This is the lower shell of a pool floor cleaner, 30,000 a year, used in chlorinated water and sun; full of water the cleaner weighs 100 N. Heights count from the pool floor, y and x from the middle. It carries two rollers, 66 mm across and 219 mm long with their carriers, at y ±53.5, z 33, and four wheels on 12 mm pins at y ±126, z 81, whose hubs begin at x ±128.6. A filter frame with a 180 x 71 mm flange rests at z 108, held by four spring tabs at x ±58. The lid, 262 mm wide, meets it at z 88 at both ends and z 167.5 in the middle. Hinge feet sit at x ±80, y 148 to 168, z 63; a latch catch is screwed down at y -177, z 47, is pulled up with 70 N at its hook, y -192, and fills a window of 21 x 9 mm in the curved floor under that hook. A strip brush 30 mm tall has its eyes at x ±101. Water must enter only between the rollers while it runs, and drain when it is lifted.

One shell has to locate everything that rolls and also be the lower half of the suction chamber, so I mould it whole in ASA, which stands sun, with 2.5 mm walls. Only the sides are thicker round their recessed panels: an 8 mm band along the lid's joint and a strip at each corner are 4.3 mm, and cool about three times as slowly.

The floor rises in two humps over the rollers, with 6.5 mm of room beside each; small slots in them take the snaps of the carriers. Between them the humps leave a slot about 23 mm wide, which leads straight up into the filter's seat. Lips run down to z 18 along the slot, so that water enters close to the floor.

Each wheel overhangs its pin, so the pin passes through two walls, the side and a tower behind it, which take the tilting load together. The tower is hollow from above and from below to keep its walls even.

The catch stands on a post, with a rib behind it for its heel. The hook pulls 15 mm in front of the screw and the heel bears 14 mm behind it, so the screw takes 70 x 29 / 14 = 145 N; that is 6 MPa in the post, which ASA bears easily. Ribs tie the hinge seats to floor and end wall. Fourteen slots in the floor, seven at each end, drain the shell; film flaps will cover them. Under the hinge seats the cross ribs at y 148 and 168 run only from x ±68 to ±92, which leaves gaps of about 3 mm beside the side ribs, through which the water runs out to the slots. If they met the side ribs, they would close eight cells up to z 63, which would keep about 50 ml. The tie to the end wall is the rib at x ±80, which joins both screw bosses of each seat.

The model, in build123d:

```python
"""Chassis."""

import math
from functools import cache
from itertools import accumulate
from build123d import *

wall = 2.5
draft = 1.0
sides = (1, -1)
small_pilot = 2.3
large_clear = 4.0
fan_stations = [0, 9, 17, 24, 30, 35, 40, 44, 48, 51, 54, 57, 60, 63, 66, 69, 72, 75, 78, 82, 86, 90, 94, 98, 102, 106, 111]
body_half, side_draft = 131, 0.75
shoulder_r = 20
seam_z, seam_gap, arch_top = 88, 0.2, 167.5
arch = [(174, seam_z), (160, 114), (137, 136), (111, 150), (60, 163)]
floor_z, floor_half, nose_half, nose_bow, nose_power = 30, 150, 206, 3.6, 2.5
panel_depth, band_width, lip_height = 1.8, 8, 3.5
tuck_z, tuck_in = 56, 4.5
grip_half, grip_depth = 42, 5
slot_lip_z, skirt_x, skirt_z, skirt_end_y, skirt_blend = 18, 120.5, 25.5, 93, 6
sprue_pad = (6.4, 4.4)  # on one lip of the slot, where the chassis is gated
tunnel_z, tunnel_r, tunnel_half = 35, 39.5, 110.6
seat_half_x, seat_half_y, seat_z = 90, 36, 108
tab_x, pocket_half, pocket_y, pocket_z, pocket_floor = 58, 21, 43, 102, 76
window_half, window_z = 7, (91.5, 95)
tower_x, tower_half, tower_z = 116.5, 13, 97
tower_mouth_z = 40  # behind each wheel the side ends here, in a land over the tower's hollow
drain_y = 128
drain_screw_x = 35
drain_screw_y = 104
brush_screw_x = 101
keeper_half, keeper_y, keeper_screw_y, keeper_foot_z = 10, (-197.2, -188), -177, 47
keeper_heel_y, keeper_rib = -163, 1.8  # the keeper's heel bears on a rib through its boss
rest_x, rim_tab_x, rim_tab_height = 85, (27, 41), 4
axle_y = 126
axle_z = 81
axle_d = 12
roller_y = 53.5
carrier_x, carrier_thick, carrier_r, prong_half = 106.6, 3, 17.5, 5.5
hinge_x = 80
foot_half = 14
hinge_y = 186
hinge_z = 107
hinge_foot_w = -44
hinge_foot_screws = (-38, -18)
rear_gap, swing_play, rear_corner = 1.8, 0.25, [(181, 0), (168, 11)]  # the lid's rear rim swings in over the chassis's


def sin(angle):
    return math.sin(math.radians(angle))


def cos(angle):
    return math.cos(math.radians(angle))


def tan(angle):
    return math.tan(math.radians(angle))


def post(d, z0, z1, at=(0, 0), slope=draft):
    """A round boss or core, d across at z0 and narrowing toward z1."""
    plane, height = Plane((*at, z0), x_dir=(1, 0, 0), z_dir=(0, 0, z1 - z0)), abs(z1 - z0)
    return Solid.make_cone(d / 2, d / 2 - height * tan(slope), height, plane) if slope else Solid.make_cylinder(d / 2, height, plane)


def pilot_hole(d, mouth, floor, at):
    """The hole for a thread-forming screw, d across at half its depth."""
    return post(d + abs(floor - mouth) * tan(0.6), mouth, floor, at, 0.6)


def rod(d, start, end):
    """A plain cylinder between two points."""
    way = Vector(end) - Vector(start)
    return Solid.make_cylinder(d / 2, way.length, Plane(start, z_dir=way))


def oblong(x0, x1, y0, y1, z, radius=0):
    """A level rectangle with round corners."""
    wire = Wire.make_polygon([(x0, y0, z), (x1, y0, z), (x1, y1, z), (x0, y1, z)])
    return wire.fillet_2d(radius, wire.vertices()) if radius > 0 else wire


def slab(xs, ys, z0, z1, slope=draft, radius=0):
    """A rib, pad or pocket, full size at z0 and narrowing toward z1."""
    (x0, x1), (y0, y1), less = sorted(xs), sorted(ys), abs(z1 - z0) * tan(slope)
    return Solid.make_loft([oblong(x0, x1, y0, y1, z0, radius), oblong(x0 + less, x1 - less, y0 + less, y1 - less, z1, radius and radius - less)], ruled=True)


def oval(half_x, half_y, x, y, z):
    """A level ellipse."""
    return Wire([Edge.make_ellipse(half_x, half_y, Plane((x, y, z)))])


def along_x(outline, x0, x1):
    """A side outline (y, z), drawn out from x0 to x1."""
    return Solid.extrude(Face(Wire.make_polygon([(x0, y, z) for y, z in outline])), (x1 - x0, 0, 0))


def rib_along_x(outline, x, half):
    """A side outline (y, z), drawn out to both sides of x and thinner toward its top."""
    ys, zs = zip(*outline)
    return (along_x(outline, x - half - 1, x + half + 1) & slab((x - half, x + half), (min(ys) - 2, max(ys) + 2), min(zs) - 0.1, max(zs) + 0.1, 0.6)).solid()


def turned(outline):
    """An outline (r, z), turned about z."""
    return Solid.revolve(Face(Wire.make_polygon([(r, 0, z) for r, z in outline])), 360, Axis.Z)


def both_ends(shape):
    return [shape, mirror_of(shape, Plane.XZ)]


def both_sides(shape):
    return [shape, mirror_of(shape, Plane.YZ)]


def four_corners(shape):
    return [copy for side in both_sides(shape) for copy in both_ends(side)]


def mirror_of(shape, plane):
    return shape.mirror(plane)


def seam_line(x, lift=0.0, narrow=0.0):
    """The joint of lid and chassis seen from the side: level at both ends, arched between them."""
    half = [Vector(x, y - narrow * (y / arch[0][0]) ** 2, z + lift) for y, z in arch]
    points = [Vector(x, -p.Y, p.Z) for p in half] + [Vector(x, 0, arch_top + lift)] + half[::-1]
    return [Edge.make_line((x, -300, seam_z + lift), points[0]), Edge.make_spline(points), Edge.make_line(points[-1], (x, 300, seam_z + lift))]


def beyond_seam(z, x0=-200, x1=200, lift=0.0, narrow=0.0):
    """All that lies between the joint and the level z."""
    close = Wire.make_polygon([(x0, 300, seam_z + lift), (x0, 300, z), (x0, -300, z), (x0, -300, seam_z + lift)], close=False)
    return Solid.extrude(Face(Wire(seam_line(x0, lift, narrow) + close.edges())), (x1 - x0, 0, 0))


def chassis_half(z):
    return body_half - (arch_top - z) * tan(side_draft)


@cache
def tub(inset, side_inset):
    """The chassis's body: bowed ends that tuck under, and sides that lean out."""
    height, depth = seam_z - floor_z, nose_half - floor_half
    fine = [(floor_half + depth * sin(a / 4) ** (2 / nose_power), seam_z - height * cos(a / 4) ** (2 / nose_power)) for a in range(40, 360)]
    fine = [(y + (z - seam_z) * tan(draft), z) for y, z in fine + [(nose_half, z) for z in range(seam_z, 180)]]
    run = [0, *accumulate(math.dist(a, b) for a, b in zip(fine, fine[1:]))]
    sections = []
    for k in range(20):
        i = min(range(len(run) - 1), key=lambda j: abs(run[j] - run[-1] * k / 19))
        (y, z), (dy, dz) = fine[i], [(b - a) / (run[i + 1] - run[i]) for a, b in zip(fine[i], fine[i + 1])]
        y, z = y - inset * dz, z + inset * dy if k else floor_z + inset
        x = chassis_half(z) - side_inset
        corner = y - nose_bow * (x / fan_stations[-1]) ** 2
        wire = Wire([Edge.make_three_point_arc((x, corner, z), (0, y, z), (-x, corner, z)), Edge.make_line((-x, corner, z), (-x, -corner, z)),
                     Edge.make_three_point_arc((-x, -corner, z), (0, -y, z), (x, -corner, z)), Edge.make_line((x, -corner, z), (x, corner, z))])
        sections.append(wire.fillet_2d(shoulder_r - inset, wire.vertices()))
    return Solid.make_loft(sections)


def grip_hollow(grow):
    """The finger hollow under the lid's tongue."""
    return Solid.make_loft([oval(grip_half + grow - less, grip_depth + grow - less, 0, -nose_half + 0.2, z) for z, less in ((50, -0.7), (100, 0.2))], ruled=True)


def tunnel(grow):
    """The room of a roller, or with grow the hump over it."""
    r = tunnel_r + grow
    def outline(x):
        rise = [(x - (z - tunnel_z) * tan(draft) * math.copysign(1, x), roller_y + y, z) for y, z in
                ((-r - 0.4, slot_lip_z - 4), (-r, tunnel_z), (0, tunnel_z + r), (r, tunnel_z), (r + 0.4, slot_lip_z - 4))]
        return Wire([Edge.make_line(*rise[:2]), Edge.make_three_point_arc(*rise[1:4]), Edge.make_line(*rise[3:]), Edge.make_line(rise[4], rise[0])])
    return both_ends(Solid.make_loft([outline(s * (tunnel_half + grow)) for s in sides], ruled=True))


def tuck(inset):
    """What the bevel along the foot of each side cuts off."""
    x = chassis_half(tuck_z) - panel_depth - inset
    outline = [(x - tuck_in * 1.5, floor_z - (tuck_z - floor_z) / 2), (x + tuck_in * 1.5, tuck_z + (tuck_z - floor_z) * 1.5), (150, 100), (150, 10)]
    return both_sides(Solid.extrude(Face(Wire.make_polygon([(x, -220, z) for x, z in outline])), (0, 440, 0)))


def pocket_window(reach):
    """The slot in a pocket's outer wall that takes the barb of its tab, drawn out to y = reach."""
    return slab((tab_x - window_half, tab_x + window_half), (pocket_y - 1.5, reach), *window_z, 0)


def grip_ledge():
    """Shuts the finger hollow behind the lid's tongue."""
    y = wall + 0.1 - nose_half
    with BuildPart() as ledge:
        with BuildSketch(Plane.XY.offset(seam_z - wall)):
            with BuildLine():
                ThreePointArc((-grip_half - 1, y + 0.55), (0, y), (grip_half + 1, y + 0.55))
                Polyline((grip_half + 1, y + 0.55), (grip_half + 1, y + 6), (-grip_half - 1, y + 6), (-grip_half - 1, y + 0.55))
            make_face()
        extrude(amount=20)
    return ledge.part


def side_skirt():
    """Under the side wall, beside a roller; it blends into the lip of the slot."""
    y = roller_y - tunnel_r - 1
    with BuildPart() as skirt:
        with BuildSketch(Plane.YZ.offset(skirt_x)) as outline:
            Polygon((y, floor_z + 1), (y, slot_lip_z + 0.5), (y + 1, slot_lip_z + 0.5), (y + 1.1, skirt_z), (skirt_end_y - 0.2, skirt_z), (skirt_end_y, floor_z + 1), align=None)
            fillet(outline.vertices().sort_by_distance((y + 1.1, skirt_z, 0))[0], skirt_blend)
        extrude(amount=2, both=True)
        add(slab((skirt_x - 1.1, skirt_x + 1.1), (0, skirt_end_y + 2), floor_z + 2, slot_lip_z), mode=Mode.INTERSECT)
    return skirt.part.solid()


def gate_pad():
    """Leads the melt from the tip of a lip up into the hump."""
    (length, width), y = sprue_pad, roller_y - tunnel_r - 0.5
    return [slab((-length / 2, length / 2), (y - width, y), floor_z + 1, z, 0.6) for z in (slot_lip_z, floor_z + 9)]


def keeper_window():
    return slab((-keeper_half + 0.05, keeper_half - 0.05), (keeper_y[0] + 0.7, keeper_y[1] - 0.1), 35, 64, -3)


def swing_room(play):
    """What the lid's rear rim sweeps as it opens: it bevels the inner edge of the chassis's rim, and the lid's lip fills the bevel."""
    corner_x, drop = 2 * body_half - chassis_half(seam_z) - shoulder_r, hinge_z - seam_z - rear_gap
    def reach(x):
        turn = max(abs(x) - corner_x, 0)
        y = nose_half - nose_bow * (x / fan_stations[-1]) ** 2 - shoulder_r + math.sqrt(shoulder_r ** 2 - turn ** 2)
        return math.hypot(y - hinge_y, drop) + play
    stations = [0, 30, 60, 85, 100, 108, 113, 117, 121, 124, 127, 129, 130.5]
    rim = [Vector(x, hinge_y, hinge_z + reach(x)) for x in [-x for x in stations[:0:-1]] + stations]
    close = Wire.make_polygon([rim[-1], (stations[-1], hinge_y, hinge_z), (-stations[-1], hinge_y, hinge_z), rim[0]], close=False)
    return Solid.revolve(Face(Wire([Edge.make_spline(rim), *close.edges()])), 360, Axis((0, hinge_y, hinge_z), (1, 0, 0)))


def over_chassis():
    """All that lies over the chassis's rim, which has a lip along each arch, two tabs at the nose and a baffle behind each rear corner of the lid."""
    with BuildPart() as lip:
        add(beyond_seam(0, -body_half + wall + 0.4, body_half - wall - 0.4, lip_height))
        add(slab((-140, 140), (-152, 152), 100, 180), mode=Mode.INTERSECT)
    with BuildPart() as over:
        add(beyond_seam(220))
        add(lip.part, mode=Mode.SUBTRACT)
        add(slab((-115, 115), (-115, 115), seam_z - 1, 180), mode=Mode.SUBTRACT)
        add(both_sides(slab((rim_tab_x[0] + 0.5, rim_tab_x[1] - 0.5), (3.5 - nose_half, 10 - nose_half), seam_z - 1, seam_z + rim_tab_height)), mode=Mode.SUBTRACT)
        add(both_sides(slab((120, body_half - 1.9), (150, rear_corner[0][0]), seam_z - 1, seam_z + rear_gap + rear_corner[1][1] + 3)), mode=Mode.SUBTRACT)
        add(slab((-124, 124), (-arch[0][0] + 40, arch[0][0] - 40), 140, 185, -3))
    return over.part


def filter_well():
    """The room inside the filter's seat: it narrows between the humps to the suction slot."""
    with BuildPart() as well:
        add(slab((-seat_half_x + 2, seat_half_x - 2), (-seat_half_y + wall, seat_half_y - wall), seat_z + 1, floor_z - 1, 0.5, wall))
        add(tunnel(wall), mode=Mode.SUBTRACT)
    return well.part


with BuildPart() as room:
    add(tub(wall, wall + panel_depth))
    add(tuck(wall) + tunnel(wall) + [grip_hollow(wall)], mode=Mode.SUBTRACT)
    add(slab((-seat_half_x - 1, seat_half_x + 1), (-seat_half_y - 0.6, seat_half_y + 0.6), floor_z, seat_z, 0.5, 5), mode=Mode.SUBTRACT)
    add(four_corners(slab((tab_x - pocket_half, tab_x + pocket_half), (seat_half_y - 1.5, pocket_y + wall + 0.5), 70, pocket_z)), mode=Mode.SUBTRACT)
    add(four_corners(slab((tab_x - window_half, tab_x + window_half), (pocket_y, pocket_y + wall + 1.9), 70, window_z[0] - 0.5)), mode=Mode.SUBTRACT)
    add(both_sides(slab(rim_tab_x, (-nose_half - 2, 5.4 - nose_half), 50, seam_z + rim_tab_height + 1, 0.5)), mode=Mode.SUBTRACT)
    add(four_corners(slab((tower_x - 0.8, 129.5), (axle_y - tower_half, axle_y + tower_half), floor_z + 1, tower_z)), mode=Mode.SUBTRACT)
    ribs = [slab((121, 132), (y - 1.3, y + 1.3), z0, z1, 0.5) for y, z0, z1 in ((axle_y + tower_half - 2.48, tower_z - 2, 132), (158, floor_z, 110))]
    bosses = [post(6.4, floor_z + 1, floor_z + 11, (drain_screw_x, drain_screw_y))]
    add([copy for shape in ribs + bosses for copy in four_corners(shape)], mode=Mode.SUBTRACT)
    foot_z, front = hinge_z + hinge_foot_w, hinge_y + hinge_foot_screws[0]
    bosses = [post(13, floor_z + 1, foot_z, (hinge_x, hinge_y + u)) for u in hinge_foot_screws] + [post(6.4, floor_z + 1, floor_z + 11, (brush_screw_x, 0))]
    # Ribs that tie the hinges' feet to floor and wall
    bosses += [rib_along_x([(front - 22, floor_z), (nose_half, floor_z), (nose_half, foot_z + 10), (front - 2, foot_z + 2), (front - 22, floor_z + 6)], hinge_x + s * (foot_half + 2), 1.2) for s in sides]
    # The cross ribs stop short of the side ribs, so that the cells between them drain
    bosses += [slab((hinge_x - foot_half + 2, hinge_x + foot_half - 2), (hinge_y + u - 1, hinge_y + u + 1), floor_z + 1, foot_z, 0.6) for u in hinge_foot_screws]
    bosses.append(slab((hinge_x - 1, hinge_x + 1), (front, nose_half), floor_z + 1, foot_z, 0.6))
    add([copy for boss in bosses for copy in both_sides(boss)] + [post(6.6, floor_z + 1, keeper_foot_z, (0, keeper_screw_y))], mode=Mode.SUBTRACT)
    add(slab((-keeper_rib / 2, keeper_rib / 2), (keeper_y[1] + 1, keeper_heel_y + 1), floor_z + 1, keeper_foot_z, 0.6), mode=Mode.SUBTRACT)

with BuildPart() as panel:
    add(beyond_seam(0, 120, 140, -band_width, band_width), mode=Mode.ADD)
    add(slab((chassis_half(0) - panel_depth, 150), (-arch[0][0] + band_width, arch[0][0] - band_width), 1, 170, side_draft), mode=Mode.INTERSECT)

with BuildPart() as chassis:
    add(tub(0, 0))
    add(tuck(0) + both_sides(panel.part) + [grip_hollow(0) - grip_ledge()], mode=Mode.SUBTRACT)
    add(room.part, mode=Mode.SUBTRACT)
    add(over_chassis(), mode=Mode.SUBTRACT)
    add(swing_room(swing_play), mode=Mode.SUBTRACT)
    add(both_ends(slab((-123, 123), (roller_y - tunnel_r - wall - 0.1, roller_y - tunnel_r + 0.4), floor_z + 1, slot_lip_z)))
    add(four_corners(side_skirt()) + four_corners(slab((skirt_x, skirt_x + 2.3), (roller_y - carrier_r, roller_y + carrier_r), floor_z + 1, skirt_z)))
    add(both_sides(slab((rest_x - 10, rest_x + 10), (-nose_half + 2.8, -nose_half + 4), seam_z - 1, seam_z + seam_gap, 0)))
    add(tunnel(0), mode=Mode.SUBTRACT)
    guide = slab((carrier_x, tunnel_half + 1), (roller_y + carrier_r + 0.2, roller_y + carrier_r + 2.8), tunnel_z + tunnel_r - 3.5, floor_z - 2, 0.5)
    add(four_corners(guide) + four_corners(mirror_of(guide, Plane.XZ.offset(-roller_y))))
    add(filter_well(), mode=Mode.SUBTRACT)
    add(gate_pad())
    add(four_corners(slab((tab_x - pocket_half + 2.8, tab_x + pocket_half - 2.8), (seat_half_y + 0.4, pocket_y), pocket_z + 1, pocket_floor, 0.5)), mode=Mode.SUBTRACT)
    add(four_corners(slab((tower_x + wall, 125.4), (axle_y - tower_half + 3.4, axle_y + tower_half - 3.8), tower_z + 1, tuck_z, 0.5)), mode=Mode.SUBTRACT)
    for x, z in ((124.4, tuck_z - wall), (body_half, tower_mouth_z)):
        add(four_corners(slab((tower_x + 1.4, x), (axle_y - tower_half + 2.6, axle_y + tower_half - 2.6), floor_z - 1, z, 3)), mode=Mode.SUBTRACT)
    add(four_corners(pocket_window(pocket_y + 6)) + [keeper_window()], mode=Mode.SUBTRACT)
    add(four_corners(slab((carrier_x - 0.3, carrier_x + carrier_thick + 0.2), (roller_y - prong_half - 0.2, roller_y + prong_half + 0.2), 72, 80, 0)), mode=Mode.SUBTRACT)
    add(four_corners(rod(axle_d + 0.1, (tower_x - 2, axle_y, axle_z), (135, axle_y, axle_z))), mode=Mode.SUBTRACT)
    with BuildSketch(Plane.XY.offset(floor_z - 1)):
        with Locations([(0, s * drain_y) for s in sides]):
            with GridLocations(13, 0, 7, 1):
                SlotOverall(22, 9, rotation=90)
    extrude(amount=wall + 2, mode=Mode.SUBTRACT)
    pilots = four_corners(pilot_hole(small_pilot, floor_z - 1, floor_z + 9.5, (drain_screw_x, drain_screw_y))) + both_sides(pilot_hole(small_pilot, floor_z - 1, floor_z + 9.5, (brush_screw_x, 0)))
    add(pilots + [pilot_hole(small_pilot, keeper_foot_z + 1, keeper_foot_z - 9, (0, keeper_screw_y))], mode=Mode.SUBTRACT)
    well = turned([(0, -36), (4.2, -36), (3.7, -wall), (large_clear / 2, -wall), (large_clear / 2, 1), (0, 1)])
    add([Pos(s * hinge_x, hinge_y + u, foot_z) * well for s in sides for u in hinge_foot_screws], mode=Mode.SUBTRACT)

result = chassis.part
```
